When a robot's waist runs past its range, a fixed dog strikes this lever and swings it against a block, which ends the turn; the same happens the other way round, and 300 levers are needed a year. It turns on an upright 29.9 mm pin with 41 mm of height free, and each flank carries a polyurethane buffer with a steel back 165 by 40 mm, centred 122.5 mm from the pin axis and held by two M8 screws 115 mm apart. The dog bears 130 to 195 mm from the pin axis with up to 100 kN, the block behind the other buffer backs the lever from 45 to 145 mm, and the surroundings are oily.

Between pin, block and dog the lever is a short beam. If the 100 kN acts at 163 mm and the block answers at 95 mm, the bending moment is 6.8 kN m. A section 50 mm deep and 40 mm high has a modulus of 16,700 mm³, so it sees about 410 MPa. Mild steel would yield, so the lever is 42CrMo4 bar, bought quenched and tempered.

That lets the shape stay plain: a piece of flat bar 235 mm long, sawn off, with no profile to mill. Its 40 mm height matches the buffers' backs and leaves 1 mm free on the pin. It ends 205 mm from the pin, level with the buffers' ends.

The 30 mm bore turns freely on the pin, which answers with 72 kN, or 60 MPa of bearing pressure. Four M8 threads, two in each flank, hold the buffers. They lie 65 and 180 mm out, away from the most heavily bent section. Tumbling breaks the edges before painting. Bore and threads are plugged against the paint: a coat of 0.06 mm would take 0.12 mm off the bore, which has only 0.1 mm of play on the pin.

The model, in CadQuery:

```python
"""Stop lever."""

from math import radians, tan
import cadquery as cq

LEAD = 0.8  # lead-in of milled seats
PITCH = {3: 0.5, 4: 0.7, 5: 0.8, 6: 1, 8: 1.25, 10: 1.5, 12: 1.75, 16: 2, 20: 2.5, 24: 3}
TAP_DRILL = {3: 2.5, 4: 3.3, 5: 4.2, 6: 5, 8: 6.8, 10: 8.5, 12: 10.2, 16: 14, 20: 17.5, 24: 21}
LEVER_L = 205
LEVER_W = 50
LEVER_T = 40
BUFFER_L = 165


def tapped(size, thread):
    """A drilled hole, with its thread's size and length; it runs from the origin along -x."""
    r = TAP_DRILL[size] / 2
    depth = thread + round(3 * PITCH[size])
    return (
        cq.Workplane("XY")
        .polyline([
            (0, 0),
            (0, size / 2),
            (-thread, size / 2),
            (-thread, r),
            (-depth, r),
            (-depth - r / tan(radians(59)), 0),
        ])
        .close()
        .revolve(360, (0, 0, 0), (1, 0, 0))
    )


BOLT_SIZE = 8
BOLT_LENGTH = 20
BOLT_GRIP = 5
BOLT_SPACING = BUFFER_L - 50
STOP_PIN_D = 30

# Lever with the bore for the stop pin
result = (
    cq.Workplane("XY")
    .center(0, (STOP_PIN_D - LEVER_L) / 2)
    .rect(LEVER_W, LEVER_L + STOP_PIN_D)
    .extrude(LEVER_T)
    .faces(">Z")
    .workplane(origin=(0, 0, LEVER_T))
    .hole(STOP_PIN_D)
    .faces(">Z")
    .edges("%CIRCLE")
    .chamfer(LEAD)
)

# Tapped holes for the buffers on both sides
thread = BOLT_LENGTH - BOLT_GRIP + round(2 * PITCH[BOLT_SIZE])
for s in (-1, 1):
    y = BUFFER_L / 2 - LEVER_L + s * BOLT_SPACING / 2
    hole = tapped(BOLT_SIZE, thread).translate((LEVER_W / 2, y, LEVER_T / 2))
    result = result.cut(hole).cut(hole.mirror("YZ"))
```
